At the nose of a small quadcopter, this bracket holds the top plate above the bottom plate and carries one side of the camera in a rubber insert. Take the rear foot screw, on the bottom plate's upper face, as datum. A second foot screw lies 9 mm forward; both are M2 and reach 4 mm in. The top plate's underside is 25 mm up, its front edge 8.3 mm forward, and its M2 screw, 4.5 mm forward, reaches 3 mm down. The camera's tilt axis is 6.5 mm forward and 15.2 mm up. Its side lies 2.9 mm inboard of the screws' plane, and a propeller limits the bracket to 3.5 mm outboard. A crash can push the nose rearward with 100 N, 15 mm up; a push on the lens brings 10 N. We need 500 a year.

Camera and propeller leave 6.4 mm across, and the rubber needs part of it. I mill the cheek 3 mm thick. An M2 thread tapped into its edge then has only 0.5 mm of wall on each side, so I choose 7075 aluminium. The foot threads are 4.6 mm deep, and the top one runs 3.7 mm through the upper arm into the window, more than their screws need.

The shape is a C, open to the rear, with the rubber insert in its window. A tooth 1.6 mm wide and 4.7 mm long hangs from the upper arm. With the heel below, it stops the insert when the lens is pushed. Recesses 1.2 mm deep in the outer face let the insert's lips lie flush.

A knock 15.3 mm up sends 100 × 15.3 / 25 = 61 N to the top. The brow rises 2.5 mm in front of the top plate, 0.2 mm from its edge. The countersunk top screw sits centred in the plate and takes the whole 61 N, 61 / 2.07 = 29 MPa in shear, which a steel screw bears easily; the brow meets the plate only if the screw gives by 0.2 mm. A round relief in the step's corner clears the plate's square edge. A 2 mm deep pocket lightens the front limb.

The model, in build123d:

```python
"""Left cheek. Lies on its inner face: x runs back from the heel, which is 2 mm behind the rear foot screw, y up from the bottom plate, z outboard."""

from math import cos, radians, sin
from build123d import *

THREAD, PITCH = 2, 0.4
CLEAR_H = 25
CHEEK_T = 3
CHEEK_TOP_SCREW = -6.5  # from the heel
CHEEK_FOOT_SCREWS, CHEEK_THREAD_L = (-2, -11), 4.6  # the 0.5 walls beside them bear 30 MPa at 0.25 N m
CHEEK_STEP_X, CHEEK_ARM_X, CHEEK_H, CHEEK_BEVEL, CHEEK_EDGE = -10.5, -3.8, 27.5, 0.8, 0.3
WINDOW_TOP, BAY_X, BAY_FLOOR, HEEL_H = 21.3, -4.3, 3.3, 8.7
TOOTH_X, TOOTH_TIP = -5.4, 16.6  # the arm's tooth stands in a pocket of the rubber insert and, with the heel, takes a push on the lens
CHEEK_FRONT = [(CHEEK_STEP_X, CHEEK_H, 0), (-13.7, CHEEK_H, 1.5), (-21.5, 15.3, 2), (-21.5, 7.5, 2), (-15.7, 0, 0)]
CHEEK_HEEL = [(0, 0, 0), (0, 4.5, 2), (-1.5, HEEL_H, 0.8)]
CHEEK_WINDOW = [(BAY_X, HEEL_H, 0.8), (BAY_X, BAY_FLOOR, 1.6), (-8, BAY_FLOOR, 1.6), (-9.8, 7, 2), (-16.6, 14, 1.5), (-16.6, 16.1, 1.5),
                (-8.5, WINDOW_TOP, 2), (TOOTH_X, WINDOW_TOP, 0.8), (TOOTH_X, TOOTH_TIP, 0.6), (CHEEK_ARM_X, TOOTH_TIP, 0.6)]
CHEEK_STEP = [(CHEEK_ARM_X, CLEAR_H, 0), (CHEEK_STEP_X, CLEAR_H, 0)]
STEP_RELIEF_D = 1.8  # clears the top plate's square edge
CHEEK_POCKET, POCKET_DEPTH = [(-19.6, 13.6, 0.9), (-19.6, 8.6, 0.9), (-15.1, 2.8, 0.9), (-12.7, 2.8, 0.9), (-12.7, 7.6, 0.9), (-17.6, 13.6, 0.9)], 2
LIP_SEATS, SEAT_DEPTH = [[(-2.5, WINDOW_TOP, 0.9), (-14.8, WINDOW_TOP, 0.9), (-18.1, 16.1, 0.9), (-13, 15, 0.9), (-2.5, 15, 0.9)],
                         [(-9, 6.5, 0.9), (-9, -2, 0.9), (BAY_X, -2, 0.9), (BAY_X, 6.5, 0.9)]], 1.2
HANGING = (Align.CENTER, Align.CENTER, Align.MAX)


def polar(origin, radius, angle):
    return origin[0] + radius * cos(radians(angle)), origin[1] + radius * sin(radians(angle))


def blend(sketch, places):
    """Rounds the corner of the sketch that lies nearest to each place."""
    for (x, y), radius in places:
        sketch = sketch.fillet_2d(radius, [sketch.vertices().sort_by_distance((x, y, 0))[0]])
    return sketch


def outline(corners):
    """A face through (x, y, corner radius)."""
    face = Face(Wire.make_polygon([(x, y) for x, y, _ in corners]))
    face = blend(face, [((x, y), radius) for x, y, radius in corners if radius])
    return face if face.normal_at().Z > 0 else -face


def cheek_sketch():
    profile = outline(CHEEK_FRONT + CHEEK_HEEL + CHEEK_WINDOW + CHEEK_STEP)
    with BuildSketch() as cheek:
        add(profile)
        with Locations(polar(CHEEK_STEP[-1], STEP_RELIEF_D / 2 - 0.1, 45)):
            Circle(STEP_RELIEF_D / 2, mode=Mode.SUBTRACT)
    return cheek.face()


def edges_along(face, corners):
    """The edges of a face from the first to the last of these corners of its outline."""
    path = Wire.make_polygon([(x, y, face.center().Z) for x, y, _ in corners], close=False)
    return [e for e in face.outer_wire().edges() if all(path.distance_to(e @ t) < 0.35 for t in (0.1, 0.5, 0.9))]


profile, pocket, seats = cheek_sketch(), outline(CHEEK_POCKET), [outline(seat) for seat in LIP_SEATS]
outside = Location((0, 0, CHEEK_T))
with BuildPart() as cheek:
    extrude(profile, CHEEK_T, dir=(0, 0, 1))
    chamfer(edges_along(cheek.faces().sort_by(Axis.Z)[-1], CHEEK_FRONT), CHEEK_BEVEL)
    chamfer(edges_along(cheek.faces().sort_by(Axis.Z)[-1], CHEEK_HEEL + CHEEK_WINDOW + CHEEK_STEP[:1]), CHEEK_EDGE)
    extrude(outside * pocket, POCKET_DEPTH, dir=(0, 0, -1), mode=Mode.SUBTRACT)
    chamfer(cheek.faces().sort_by(Axis.Z)[-1].inner_wires()[0].edges(), CHEEK_EDGE)
    for seat in seats:
        extrude(outside * seat, SEAT_DEPTH, dir=(0, 0, -1), mode=Mode.SUBTRACT)
    with Locations(*[Location((x, 0, CHEEK_T / 2), (90, 0, 0)) for x in CHEEK_FOOT_SCREWS]):
        Cylinder(THREAD / 2, CHEEK_THREAD_L, align=HANGING, mode=Mode.SUBTRACT)
        Cylinder((THREAD - PITCH) / 2, CHEEK_THREAD_L + 2 * PITCH, align=HANGING, mode=Mode.SUBTRACT)
    with Locations(Location((CHEEK_TOP_SCREW, CLEAR_H, CHEEK_T / 2), (-90, 0, 0))):
        Cylinder(THREAD / 2, CHEEK_THREAD_L, align=HANGING, mode=Mode.SUBTRACT)

result = cheek.part
```
